- Job: close the space round a cart's driven wheel so that a 12 mm probe cannot enter between tyre and wheel arch.
- Datum: the axle's axis, and the outer face of the upright steel bracket that carries it. Distances run outward from that face.
- Tyre: 200 mm diameter, from 28 to 83 mm out. Its tread begins to round off at 68 mm.
- Arch in the body panel: radius 110 mm about a point 10 mm above the axle, with straight sides below. Its inner edge is 69 mm out.
- Bracket: two M4 threads, 54 mm above the axle and 46 mm to either side.
- A brake of 100 mm diameter stands on the bracket round the axle.
- The brake's lever, 16 mm wide, leaves 17 degrees below level, 8 to 11 mm out, and swings down from there.
- The body panel's lower edge is 20 mm below the axle.
- Wet dirt and light knocks. 200 a year.

The gap to close runs all round the top of the tyre, so I make a deep half-round cup that stands on the bracket. It is vacuum formed from ABS with a 2 mm wall, because 200 a year do not pay for an injection mould of this size and depth.

The cup needs draft to leave its tool. At 3.5 degrees, its outside grows from radius 105 at the bracket to 109 at the rim. Inside, that leaves 5 to 7 mm to the tread. Above the wheel the arch is 120 mm from the axle, so about 11 mm remains outside, under the 12 mm probe.

It is 68 mm deep and ends 1 mm short of the arch's edge. The floor has a 104 mm hole for the brake and two 4.5 mm screw holes. The sides stop 20 mm below the axle, level with the body panel, which also leaves about 3 mm over the brake lever. A 7 mm radius joins floor and wall, so the sheet does not thin to a sharp corner.

CAD program (build123d, mm):

```python
"""Wheel guard, about the axle's axis: z points outward from the bracket's outer face, and x up."""

import math
from build123d import *

DRAFT = 3.5
SKIRT_Z = 80
WHEEL_D = 200
CLEAR = {3: 3.4, 4: 4.5, 5: 5.5, 6: 6.6, 8: 9}  # ISO 273 clearance holes
BRAKE_D = 100
GUARD_R, GUARD_L, GUARD_WALL, GUARD_SCREW = 105, 68, 2, (46, 54)  # it covers the tread out to the arch, so that no finger enters there


def tan(degrees):
    return math.tan(math.radians(degrees))


def polar(r, degrees):
    return r * math.cos(math.radians(degrees)), r * math.sin(math.radians(degrees))


def box(x0, x1, y0, y1, z0, z1):
    return Solid.make_box(abs(x1 - x0), abs(y1 - y0), abs(z1 - z0), Plane((min(x0, x1), min(y0, y1), min(z0, z1))))


def rod(d, start, way, length):
    return Solid.make_cylinder(d / 2, length, Plane(start, z_dir=way))


def holes(d, places, z=-500, length=1500):
    return [rod(d, (x, y, z), (0, 0, 1), length) for x, y in places]


def pair(x, y, pitch, angle=0):
    """Two places across y, or turned from there."""
    du, dv = polar(pitch / 2, 90 + angle)
    return [(x - du, y - dv), (x + du, y + dv)]


GUARD_SCREWS = pair(GUARD_SCREW[1], 0, 2 * GUARD_SCREW[0])


def guard_body(wall=0):
    def section(z):
        r = GUARD_R + z * tan(DRAFT) - wall
        return Plane.XY.offset(z) * Face(Wire([Edge.make_three_point_arc((0, -r), (r, 0), (0, r)), *Wire.make_polygon([(0, r), (r - GUARD_R - 50, r), (r - GUARD_R - 50, -r), (0, -r)], False).edges()]))

    with BuildPart() as body:
        loft([section(wall), section(GUARD_L + 8)], ruled=True)
        fillet([e for e in body.faces().sort_by(Axis.Z)[0].edges() if e.center().X > -45], 7 - wall)
    return body.part


with BuildPart() as guard:
    add(guard_body())
    add(box(SKIRT_Z - WHEEL_D / 2, 200, -200, 200, -1, GUARD_L), mode=Mode.INTERSECT)
    add(guard_body(GUARD_WALL), mode=Mode.SUBTRACT)
    add(holes(BRAKE_D + 4, [(0, 0)]) + holes(CLEAR[4], GUARD_SCREWS), mode=Mode.SUBTRACT)

result = guard.part
```
